A plastic fuel tank stands inside a ring of six brackets and must be centred without rattling. Please design what goes between tank and bracket at each of the six places.

The tank offers an upright flat, 54 mm wide. Facing it is a rigid pad face, 52 mm wide and 24 mm high. The nominal gap is 4 mm. Moulding scatter and swelling in petrol move the tank's wall by up to 1.5 mm either way, so the gap runs from 2.5 to 5.5 mm. The part stays on the tank when the brackets come off.

A side load of 1 g on the full tank brings 35 N to the worst place. There is constant vibration and now and then a splash of fuel. The yearly need is 600.

A gap that may be anything from 2.5 to 5.5 mm calls for something soft and thicker than the widest case. I use closed-cell foam, 6 mm thick. At 5.5 mm it is still squeezed by 0.5 mm, so the tank doesn't rattle; at 2.5 mm it has lost 58% of its thickness and still gives. Closed cells don't soak up splashed fuel. Solid rubber of this thickness would press hard on the tank's wall at the small gap.

The pad is 40 x 22 mm, inside the 52 x 24 face, so its whole area works: 35 N on about 870 mm² is 40 kPa. Its corners are rounded to 3 mm, which leaves no sharp tip to peel. It is cut from sheet by laser, without a tool, and bonded to the tank.

CAD program (OpenSCAD, mm):

```openscad
// Side cushion.

$fn = 96;

FOAM_PAD_T = 6;
SIDE_CUSHION = [40, 22];
CORNER = 3;

// A block centred on the origin, with its upright edges rounded.
module block(size, height, corner) {
    linear_extrude(height)
        offset(r = corner)
            square([size[0] - 2 * corner, size[1] - 2 * corner], center = true);
}

block(SIDE_CUSHION, FOAM_PAD_T, CORNER);
```
